A holding brake has to stand behind a servo motor's resolver, but the resolver fills the middle of the shield that both are fixed to. This part bridges it. Distances run rearward from the floor of the shield's recess.

- Shield: recess 54 across and 3 deep, with three M3 threads on a 44 circle at 30°, 150° and 270°.
- Resolver: 37 across up to 1, then 34 up to 9. Three clips, 9 across, sit on the same circle midway between the threads. Leads leave sideways.
- Brake: magnet face at 14, 52 across, with a central recess 36 across and 2.5 deep. Its screws go through to the shield.
- A 15 mm spacer turns in the middle.
- The brake holds 2 N m and gives off 11 W, which should flow into the shield.
- 2,000 a year.

Heat picks the metal and the legs. Three aluminium legs, each 10 mm wide, 8 mm deep and 10 mm long, have about 213 mm² beside their screw holes. At 11 W they drop 11 x 0.010 / (167 x 213e-6) = 3 K.

The legs stand where the brake's screws pass, so the screws clamp straight through them. The windows between them leave room for the clips and the leads.

It starts as a cup turned from 6061 bar, and milling opens the windows. Inside, 38 mm clears the resolver's rim by 0.5 mm. The plate on top is 4 mm thick and begins 1 mm behind the resolver.

Two turned fits centre the brake: 53.98 mm in the shield's recess, and a 35.98 mm spigot in the brake's. The spigot is 2.2 mm high, so the brake lands on the flat face and passes its heat there. A 28 mm hole clears the spacer.

The part in OpenSCAD (millimetres):

```openscad
// Brake carrier. The cleats and the leads lie in the windows between its legs.

$fn = 96;

EDGE = 0.3;
SPIGOT_PLAY = 0.02;
CLEARANCE_3 = 3.4;
RECESS_D = 54;
CARRIER_L = 14;
CARRIER_PLATE = 4;
CARRIER_BORE = 38;
CARRIER_HOLE = 28;
CARRIER_LEG = 10;
CARRIER_SPIGOT = 2.2;
BRAKE_PCD = 44;
BRAKE_ANGLE = 30;
BRAKE_RECESS_D = 36;

eps = 0.01;

outside = RECESS_D - SPIGOT_PLAY;
pilot = BRAKE_RECESS_D - SPIGOT_PLAY;
legs = CARRIER_L - CARRIER_PLATE;
tip = CARRIER_L + CARRIER_SPIGOT;

module circle_of(diameter, count, first) {
    for (i = [0 : count - 1])
        rotate(first + 360 * i / count)
            translate([diameter / 2, 0])
                children();
}

// A round piece, from the (diameter, z) corners of its half section.
module round_piece(points) {
    rotate_extrude()
        polygon([for (p = points) [p[0] / 2, p[1]]]);
}

module windows() {
    linear_extrude(2 * legs, center = true)
        difference() {
            circle(RECESS_D);
            circle_of(RECESS_D, 3, BRAKE_ANGLE)
                square([RECESS_D / 2, CARRIER_LEG], center = true);
        }
}

module carrier() {
    difference() {
        round_piece([
            [CARRIER_BORE, 0], [outside - 2 * EDGE, 0], [outside, EDGE],
            [outside, CARRIER_L - EDGE], [outside - 2 * EDGE, CARRIER_L],
            [pilot, CARRIER_L], [pilot, tip - EDGE], [pilot - 2 * EDGE, tip],
            [CARRIER_HOLE, tip], [CARRIER_HOLE, legs], [CARRIER_BORE, legs]
        ]);
        windows();
        circle_of(BRAKE_PCD, 3, BRAKE_ANGLE)
            translate([0, 0, -eps])
                cylinder(h = tip + 2 * eps, d = CLEARANCE_3);
    }
}

carrier();
```
